Carries a drone's rotor motor at the end of its arm and houses the speed controller. Datum: the rotor axis, at the height of the arm's axis; x points outward along the arm.

- Arm: tube 35 mm outside, 33 mm bore, ending at x = -49 mm. Two 3.5 mm leads and a 2 mm signal pair come out of it.
- Motor: 88 mm base, seated 18.5 mm above the datum, held by four M4 × 12 countersunk screws from below on a 38 mm circle, at 45° to x. A turning disc, 14.5 mm across, hangs 3 mm below its seat.
- Three 3.4 mm motor leads come round the outside and enter from the side.
- Controller: 36 × 54 × 15 mm, the 54 across the arm; two M3 screws 64 mm apart. It must shed heat.
- Below: a round cover, 89 mm, with M3 screws at 39.5 mm radius, at 0°, 120° and 240°.
- Load: 72 N upward and 2.4 N m about the rotor axis.
- Outdoors; 360 a year.

Heat and accurate seats decide this piece more than strength. At the tube's end the thrust bends it by only 72 N × 49 mm = 3.5 N m. I mill it from one block of 6061, so the controller's heat goes straight into metal in the open air.

The top is 4 mm thick: enough to sink the M4 heads, and to give the controller's screws a thread. An 18.5 mm hole clears the turning disc by 2 mm all round. The side wall is 2 mm. The height of 37 mm just covers the 35 mm tube, and makes the pocket 33 mm deep. Its corners have a 6.5 mm radius, so a 12 mm cutter can reach the bottom.

A hollow spigot, 32.7 mm across and 52 mm long, is bonded into the tube with 0.15 mm for adhesive, and two M3 screws back it up. Its 24 mm bore passes the arm's leads. The motor leads enter by a slanted 10 mm hole, which takes a rubber bush.

The part in CadQuery (millimetres):

```python
"""Pod."""

import math
import cadquery as cq

PLUG_D, PLUG_L = 32.7, 52  # what is bonded into a tube
CABLE_BORE = 24
POD_D, POD_H, POD_WALL, POD_TOP, POD_PAD, POD_BLEND, POD_PIN = 89, 37, 2, 4, 49, 10, 12
POD_BOSS_R = 39.5
POD_BOSS_D = 8
POD_CORNER = 6.5
POD_EYE = 18.5
LEAD_ANGLE, LEAD_SLANT, LEAD_Z, LEAD_HOLE = -68, 40, 4, 10
ESC_PITCH = 64
MOTOR_SINK = 9.2
MOTOR_PCD = 38
CLEAR = {2.5: 2.9, 3: 3.4, 4: 4.5}
CORE = {2.5: 2.05, 3: 2.5, 4: 3.3}
RUN_OUT = 2


def polar(r, angle, z=0.0):
    return cq.Vector(r * math.cos(math.radians(angle)), r * math.sin(math.radians(angle)), z)


def tapped(d, depth):
    """A tapped hole that runs up from z = 0."""
    end = depth + RUN_OUT
    corners = [(0, -1), (d, -1), (d, depth), (CORE[d], depth), (CORE[d], end), (0, end + 0.3 * CORE[d])]
    return cq.Workplane("XZ").polyline([(w / 2, z) for w, z in corners]).close().revolve(360, (0, 0), (0, 1))


M3_DEPTH = 8


def pod_outline():
    return (
        cq.Workplane("XY")
        .circle(POD_D / 2)
        .extrude(POD_H / 2, both=True)
        .union(cq.Workplane("XY").box(POD_PAD, POD_H, POD_H).translate((-POD_PAD / 2, 0, 0)))
        .edges("|Z")
        .filter(lambda e: -POD_PAD + 1 < e.Center().x < -1)
        .fillet(POD_BLEND)
    )


def pod_room():
    bosses = (
        cq.Workplane("XY", origin=(0, 0, CEILING))
        .polarArray(POD_BOSS_R, 0, 360, 3)
        .circle(POD_BOSS_D / 2 + 0.5)
        .extrude(-POD_H)
    )
    return (
        cq.Workplane("XY", origin=(0, 0, CEILING))
        .circle(POD_D / 2 - POD_WALL)
        .extrude(-POD_H)
        .cut(bosses)
        .edges("|Z")
        .fillet(POD_CORNER)
    )


CEILING = POD_H / 2 - POD_TOP
LEAD = cq.Plane(
    origin=polar((POD_D - POD_WALL) / 2, LEAD_ANGLE, LEAD_Z),
    xDir=polar(1, LEAD_ANGLE + LEAD_SLANT + 90),
    normal=polar(1, LEAD_ANGLE + LEAD_SLANT),
)
TOP = cq.Workplane("XY", origin=(0, 0, POD_H / 2))
UNDER_CEILING = cq.Workplane(cq.Plane(origin=(0, 0, CEILING), xDir=(1, 0, 0), normal=(0, 0, -1)))

spigot = (
    cq.Workplane("YZ", origin=(-POD_PAD, 0, 0))
    .circle(PLUG_D / 2)
    .extrude(-PLUG_L)
    .faces("<X")
    .edges()
    .chamfer(0.8)
)
cable_bore = cq.Workplane("YZ", origin=(-POD_PAD + 12, 0, 0)).circle(CABLE_BORE / 2).extrude(-(PLUG_L + 13))

piece = pod_outline().union(spigot).cut(pod_room()).cut(cable_bore)
piece = piece.copyWorkplane(TOP).hole(POD_EYE)
piece = (
    piece.copyWorkplane(UNDER_CEILING)
    .polarArray(MOTOR_PCD / 2, 45, 360, 4)
    .cskHole(CLEAR[4], MOTOR_SINK, 90, POD_TOP + 1)
)
piece = piece.copyWorkplane(TOP).pushPoints([(0, -ESC_PITCH / 2), (0, ESC_PITCH / 2)]).hole(3)
for k in range(3):
    piece = piece.cut(tapped(3, M3_DEPTH).translate(polar(POD_BOSS_R, 120 * k, -POD_H / 2)))
piece = piece.copyWorkplane(TOP).pushPoints([(-POD_PAD - POD_PIN, 0)]).hole(3)
piece = piece.cut(cq.Workplane(LEAD).circle(LEAD_HOLE / 2).extrude(8, both=True))

result = piece
```
